Behind the two charging openings of a robot mower, something must hold the spring contacts and keep them apart. Take the openings' rear plane, their common height and the middle plane as datum. The openings are 49 x 26 mm, centred at ±34.5, and two screw bosses for 2.9 mm tapping screws face rearward at ±68, 10 mm behind the plane. Each contact sits at ±34 and is a bronze spring 44 mm wide that stands about 24.5 mm forward from its base, with two leaves spread to ±10 mm in height; it needs two M3 screws 24 mm apart, with wires behind. The part may reach 31 mm back. It carries 25 V and 1 A, and rain blows straight in. We build 50,000 a year.

Glass-filled nylon keeps the M3 screws tight and insulates well enough for 25 V. The part is a tray, drawn along the probes in a simple two-part mould.

Each pocket is 51 x 26.5 mm, a little larger than the opening ahead of it, and 25 mm deep. The contact stands just inside it, with more than 3 mm above and below for the leaves to spread. The back wall is 3 mm, which makes the part 28 mm deep.

Between the pockets lies a third, empty one. It avoids a thick block that would sink and warp, and it puts two walls between the poles, whose contacts are 24 mm apart.

Water can't be kept out here, so each contact's pocket has a 4 mm drain through the back wall close to its floor. Two ears, 3 mm thick, meet the screw bosses at ±68. The outer wall narrows by 1° toward the back, and ahead of each ear that would lock the front half of the mould by 0.17 mm. So a strip of wall there, slightly higher than the ear, leans 1° the other way: from 62.3 mm off the middle at the ear to 62.13 mm at the front, which leaves the wall over 2.6 mm thick.

The model, in FreeCAD:

```python
"""Contact holder. Two pockets behind the charging openings.
The middle plane is x = 0, the openings' rear plane y = -424 and their middle height z = 118; +Y points rearward."""

import math
import FreeCAD as App
import Part
from FreeCAD import Vector

SIDES = (1, -1)
WALL = 3
DRAFT = 1
PORT_Z, PORT_X = 118, 34
THROAT_Y = -424
HOLDER_BACK, HOLDER_SCREW = -396, (68, -414)
CONTACT_HOLES = 12
SMALL_CLEAR = 3.2


def rod(d, a, b):
    a, b = Vector(*a), Vector(*b)
    return Part.makeCylinder(d / 2, (b - a).Length, a, b - a)


def outline(w, h, x, radius, y, grow=0):
    """A wire across Y: the rectangle around (x, PORT_Z) with round corners, grown all round."""
    w, h = w / 2 + grow, h / 2 + grow
    r = radius + grow if radius else 0
    corners = []
    for sx, sz, start in ((1, -1, -90), (1, 1, 0), (-1, 1, 90), (-1, -1, 180)):
        centre = Vector(x + sx * (w - r), y, PORT_Z + sz * (h - r))
        if r:
            angles = [math.radians(start + turn) for turn in (0, 45, 90)]
            corners.append([centre + Vector(r * math.cos(t), 0, r * math.sin(t)) for t in angles])
        else:
            corners.append([centre])
    edges = []
    for corner, following in zip(corners, corners[1:] + corners[:1]):
        if len(corner) > 1:
            edges.append(Part.Arc(*corner).toShape())
        edges.append(Part.LineSegment(corner[-1], following[0]).toShape())
    return Part.Wire(edges)


def drafted(w, h, x, radius, y0, y1, draft=DRAFT):
    """A solid between two outlines: the full one at y0, and at y1 the one drawn in by the draft."""
    grow = -abs(y1 - y0) * math.tan(math.radians(draft))
    return Part.makeLoft([outline(w, h, x, radius, y0), outline(w, h, x, radius, y1, grow)], True, True)


def contact_screws():
    return [side * PORT_X + way * CONTACT_HOLES for side in SIDES for way in SIDES]


part = drafted(125, 32, 0, 5, THROAT_Y, HOLDER_BACK)
for side in SIDES:
    # Ahead of the ear the wall leans the other way, to release the front half of the mould
    part = part.cut(drafted(13, 10.4, side * (HOLDER_SCREW[0] + 0.8), 0, HOLDER_SCREW[1], THROAT_Y, draft=-DRAFT))
    part = part.fuse(drafted(13, 10, side * (HOLDER_SCREW[0] - 1), 2, HOLDER_SCREW[1], HOLDER_SCREW[1] + WALL, draft=0)).removeSplitter()
    part = part.cut(drafted(51, 26.5, side * PORT_X, 2.5, THROAT_Y, HOLDER_BACK - WALL))
    part = part.cut(rod(SMALL_CLEAR, (side * HOLDER_SCREW[0], -420, PORT_Z), (side * HOLDER_SCREW[0], -400, PORT_Z)))
    part = part.cut(rod(4, (side * PORT_X, -405, PORT_Z - 10.5), (side * PORT_X, -390, PORT_Z - 10.5)))  # drain
part = part.cut(drafted(11.5, 26.5, 0, 2.5, THROAT_Y, HOLDER_BACK - WALL))
part = part.cut([rod(3.4, (x, -405, PORT_Z), (x, -390, PORT_Z)) for x in contact_screws()])

result = part.removeSplitter()
Part.show(result)
```
